Design the propeller for a ducted thruster that runs full of water, at 3,500 rpm in both directions. It must push towards +z when it turns clockwise, seen from +z. About 45 N is wanted from 0.35 N m; the peak is 0.5 N m.

The duct's bore is 78 mm and is straight from z = -11 to 11. A fixed hub 41 mm across ends at z = -17.5, and a fixed tail cone of the same diameter starts at z = 13.5. The cone is hollow, 37 mm across inside, and open towards the rotor. Between them turns the rotor, 35 mm across from z = -16 to 9. Its end face at z = 9 has two M3 threads at radius 11, on the x axis, and four 4 mm water holes at radius 8.5, at 45 degrees to them. These must stay open. Two propellers are needed a year.

With twisted blades and two pieces a year, powder-printed PA12 is the plain choice.

The hub is a cup over the rotor: 41 mm outside to continue the fixed hub and cone, 35.3 mm inside, with a 3 mm end for two M3 screws. It runs from z = -16.5 to 12, which leaves gaps of 1 and 1.5 mm. The screws' button heads are 1.65 mm high and turn just inside the hollow cone. The four water holes are 4.5 mm, so a small misalignment doesn't close them.

Three left-handed blades reach 76 mm across, 1 mm inside the duct. An 80 mm pitch advances 4.7 m/s at 3,500 rpm. With a fifth lost to slip, 1,000 × 0.0032 m² × 3.7² gives 44 N.

Each blade's section is a symmetrical lens with blunt edges, so it pushes alike both ways. It is about 3.3 mm thick at the hub and thins to about 2 mm at the tip. A blade's 15 N acts some 8 mm outside the hub and makes about 6 MPa at the root.

The model, in build123d:

```python
"""Left propeller."""

import math
from build123d import *

CLEAR = {3: 3.4, 4: 4.5, 5: 5.5, 6: 6.6, 10: 10.2, 16: 16.2}  # clearance holes
SIDES = (-1, 1)  # the two halves of a blade's section
DUCT_L = 46
POD_D = 41
RING_D = 35
RING_Z = -16
RING_L = 23
ROTOR_FLANGE_T = 2
PROP_SCREW_R = 11
FLOOD_D = 4
FLOOD_R = 8.5
FLOOD_ANGLES = range(45, 360, 90)
PROP_D, PROP_PITCH, PROP_BLADES, PROP_CAP = 76, 80, 3, 3
BLADE_ROWS = [(16, 22, 3.6), (24, 27, 3.0), (32, 29, 2.4), (39, 22, 2.0)]  # radius, chord, thickness
ROTOR_TOP_Z = RING_Z + RING_L + ROTOR_FLANGE_T


def polar(radius, angle):
    return radius * math.cos(math.radians(angle)), radius * math.sin(math.radians(angle))


def half_section(points):
    """The (r, z) half section of a round piece."""
    with BuildSketch(Plane.XZ) as section:
        Polygon(*points, align=None)
    return section.sketch


UP = (Align.CENTER, Align.CENTER, Align.MIN)
CUT = Mode.SUBTRACT
FLOOD_HOLES = [polar(FLOOD_R, a) for a in FLOOD_ANGLES]


def blade_section(chord, thickness):
    """A lens with blunt edges, which pushes alike both ways."""
    with BuildSketch() as section:
        with BuildLine():
            for s in SIDES:
                ThreePointArc((s * (0.5 - chord / 2), s * 0.5), (0, s * thickness / 2), (s * (chord / 2 - 0.5), s * 0.5))
                ThreePointArc((s * (chord / 2 - 0.5), 0.5), (s * chord / 2, 0), (s * (chord / 2 - 0.5), -0.5))
        make_face()
    return section.sketch


def make_right_propeller():
    with BuildPart() as propeller:
        for k in range(PROP_BLADES):
            for radius, chord, thickness in BLADE_ROWS:
                with BuildSketch(Plane.YZ.rotated((0, 0, k * 360 / PROP_BLADES)).offset(radius)):
                    with Locations(Rot(Z=math.degrees(math.atan2(PROP_PITCH, 2 * math.pi * radius)))):
                        add(blade_section(chord, thickness))
            loft()
        Cylinder(PROP_D / 2, DUCT_L, mode=Mode.INTERSECT)
        with Locations((0, 0, RING_Z - 0.5)):
            Cylinder(POD_D / 2, ROTOR_TOP_Z + PROP_CAP - RING_Z + 0.5, align=UP)
        cup = RING_D / 2 + 0.15
        revolve(half_section([(0, RING_Z - 0.5), (cup + 0.5, RING_Z - 0.5), (cup, RING_Z), (cup, ROTOR_TOP_Z), (0, ROTOR_TOP_Z)]), axis=Axis.Z, mode=CUT)
        with Locations((0, 0, ROTOR_TOP_Z)):
            with PolarLocations(PROP_SCREW_R, 2):
                Cylinder(CLEAR[3] / 2, PROP_CAP, align=UP, mode=CUT)
            Cylinder(5 / 2, PROP_CAP, align=UP, mode=CUT)
            with Locations(*FLOOD_HOLES):
                Cylinder((FLOOD_D + 0.5) / 2, PROP_CAP, align=UP, mode=CUT)
    return propeller.part


right = make_right_propeller()
with BuildPart() as propeller:
    mirror(right, about=Plane.XZ)

result = propeller.part
```
